- Side member of a warming shelf in a gas grill; one at each end of the shelf, 20,000 a year.
- Rear: turns on a 5 mm rod. Take that rod's axis as datum.
- Front: turns on a 4 mm wire bail, 147 mm forward and 10.25 mm below the datum.
- Seven cross wires, 5 mm thick, are fixed on top of it, from 16 to 142 mm forward in 21 mm steps.
- The shelf swings as the lid opens, so both joints must turn freely when greasy.
- Worst load: 25 N at the middle of one member.
- Hot smoke, grease and rain.

Two hinges and a straight seat for seven wires can all come from one piece of wire. I use 5 mm stainless 304 and curl an eye at each end on a wire bender, with no separate bearing.

The wire runs straight, under the rear rod and over the front bail. The rear eye curls up round the rod and the front eye curls down round the bail. The bores are 5.5 and 5 mm, leaving 0.5 and 1 mm of play. Half of each bore plus one wire thickness makes exactly the 10.25 mm step, so no crank is needed. The downward front eye also stays clear of the last cross wire, only 5 mm behind the bail.

Each eye is three quarters of a turn. At mid-span, 25 N x 147 mm / 4 / 12.3 mm³ = 75 MPa.

The model, in OpenSCAD:

```openscad
// Rack end. y runs to the rear and z up; the datum, the rear rod's axis, lies at y = 164, z = 389.

$fn = 96;

RACK_PIVOT = [164, 389];  // y, z
LEG_HEAD_Y = 17;
WIRE_D = 5;
WIRE_PLAY = 0.5;
REAR_EYE_R = WIRE_D + WIRE_PLAY / 2;
FRONT_EYE_R = WIRE_D;
SHELF_Z = RACK_PIVOT.y - REAR_EYE_R;
LEG_HEAD = [LEG_HEAD_Y, SHELF_Z - FRONT_EYE_R];  // y, z

eps = 0.01;

// Three quarters of a ring of wire, open between start - 90 and start degrees.
module eye(r, start) {
    rotate(start)
        rotate_extrude(angle = 270)
            translate([r, 0])
                circle(d = WIRE_D);
}

// A wire with an eye at each end: the front one is threaded onto the bail, the rear one hangs on the rear rod.
module rack_end() {
    // x and y in here are the part's y and z
    rotate([90, 0, 90]) {
        translate(LEG_HEAD)
            eye(FRONT_EYE_R, 90);

        translate([LEG_HEAD.x - eps, SHELF_Z, 0])
            rotate([0, 90, 0])
                cylinder(d = WIRE_D, h = RACK_PIVOT.x - LEG_HEAD.x + 2 * eps);

        translate(RACK_PIVOT)
            eye(REAR_EYE_R, -90);
    }
}

rack_end();
```
